Magnet body of a spring-applied brake inside a robot motor's nose. Positions run forward from the pole face.
- Nose: 77.1 mm bore, flat floor at 21; three M4 threads on a 68.5 mm circle at 0°, 120° and 240°.
- Bearing outer ring, 42 mm, at the floor: this part must keep it in place against 490 N.
- Shaft: 23.8 mm, turning through the middle.
- Coil: 45.5 inside, 59.5 outside, 16 long; two leads in a 3 mm sleeve leave at 180°.
- Six springs on the same circle, at 30° and every 60°: 6.2 mm across, 15 long when the brake is on, 48 N each.
- Three M4 screws from the rear, at 75°, 195° and 315°, hold the brake's fixed plate.
- The armature stands 0.2 mm off; estimated flux 0.95 mWb.
- 1,200 a year.

The part is a magnet first, so it is plain S235, which carries flux well and turns easily. It is a ring of 77 × 21 mm with a 30 mm bore.

The coil's groove runs from 45 to 60 mm and is 17 deep, which leaves 1 mm over the coil for potting and a 4 mm back. Around the groove's inner wall that back has 565 mm², so 0.95 mWb makes 1.7 T. A thinner back would choke the magnet.

The spring pockets are 6.5 mm wide and 14.8 deep, so a spring stands out by just the 0.2 mm gap. They sit in the outer pole between through holes for the nose's screws and tapped holes for the plate's.

The lead slot is 4 mm wide and open to the pole face, so the coil drops in with its leads already on. At the back a chamfer opens the bore to 36 mm; the flat outside it presses on the bearing's outer 3 mm. Zinc plating protects the steel.

The model, in build123d:

```python
"""Brake body."""

import functools
import math
from build123d import *

LEAD_IN = 0.5
CLEAR = {3: 3.4, 4: 4.5, 5: 5.5}  # clearance holes
PITCH = {3: 0.5, 4: 0.7, 5: 0.8}
SIX = [60 * k for k in range(6)]
LEAD_ANGLE = 180
BRAKE_D, BRAKE_BORE, BRAKE_L, BRAKE_PCD, BRAKE_BACK_CHAMFER = 77, 30, 21, 68.5, 3
COIL_BORE = 45
COIL_D = 60
COIL_L = 17
BRAKE_GAP = 0.2
SPRING_L = 15
SPRING_POCKET = 6.5
LEAD_SLOT_W = 4
LEAD_SLOT_DEPTH = 6
MOUNTING_ANGLES, GUIDE_ANGLES, SPRING_ANGLES = SIX[::2], [a + 15 for a in SIX[1::2]], [a + 30 for a in SIX]
PLATE_THREAD = 9


def tan(angle):
    return math.tan(math.radians(angle))


def polar(radius, angle):
    return radius * math.cos(math.radians(angle)), radius * math.sin(math.radians(angle))


def on_circle(pcd, angles, z=0):
    return [(*polar(pcd / 2, a), z) for a in angles]


def half_section(corners):
    """The section of a round piece, for revolve. Corners are (diameter, z) or (diameter, z, corner radius)."""
    with BuildSketch(Plane.XZ) as section:
        with BuildLine():
            Polyline(*[(c[0] / 2, c[1]) for c in corners], close=True)
        make_face()
        for d, z, radius in [c for c in corners if len(c) == 3]:
            fillet(section.vertices().sort_by_distance((d / 2, z, 0))[0], radius)
    return section.sketch


def ring_section(bore, outside, length, edge=0.0):
    """A plain ring on z = 0, its four edges broken by edge."""
    if not edge:
        return half_section([(bore, 0), (outside, 0), (outside, length), (bore, length)])
    e = 2 * edge
    return half_section([(bore + e, 0), (outside - e, 0), (outside, edge), (outside, length - edge), (outside - e, length), (bore + e, length), (bore, length - edge), (bore, edge)])


def drill_depth(size, thread):
    return thread + 3 * PITCH[size]


def tapped_hole(size, thread, way=-1):
    """The room of a blind tapped hole: the thread at its major diameter, and the core hole under it."""
    core, depth = size - PITCH[size], drill_depth(size, thread)
    with BuildPart() as hole:
        revolve(half_section([(0, 0), (size, 0), (size, way * thread), (core, way * thread), (core, way * depth), (0, way * (depth + core / 2 / tan(59)))]), Axis.Z)
    return hole.part


@functools.cache
def make_brake_body():
    """The magnet pot; its pole face is z = 0."""
    with BuildPart() as pot:
        revolve(ring_section(BRAKE_BORE, BRAKE_D, BRAKE_L, LEAD_IN), Axis.Z)
        revolve(half_section([(BRAKE_BORE, BRAKE_L), (BRAKE_BORE, BRAKE_L - BRAKE_BACK_CHAMFER), (BRAKE_BORE + 2 * BRAKE_BACK_CHAMFER, BRAKE_L)]), Axis.Z, mode=Mode.SUBTRACT)
        revolve(ring_section(COIL_BORE, COIL_D, COIL_L), Axis.Z, mode=Mode.SUBTRACT)
        with BuildSketch():
            with Locations(*on_circle(BRAKE_PCD, SPRING_ANGLES)):
                Circle(SPRING_POCKET / 2)
        extrude(amount=SPRING_L - BRAKE_GAP, mode=Mode.SUBTRACT)
        with Locations(*on_circle(BRAKE_PCD, MOUNTING_ANGLES)):
            Hole(CLEAR[4] / 2)
        with Locations(*on_circle(BRAKE_PCD, GUIDE_ANGLES)):
            add(tapped_hole(4, PLATE_THREAD, 1), mode=Mode.SUBTRACT)
        with BuildSketch():
            with Locations(*on_circle(BRAKE_PCD, [LEAD_ANGLE])):
                Rectangle(BRAKE_D - COIL_D, LEAD_SLOT_W, rotation=LEAD_ANGLE)
        extrude(amount=LEAD_SLOT_DEPTH, mode=Mode.SUBTRACT)
    return pot.part


result = make_brake_body()
```
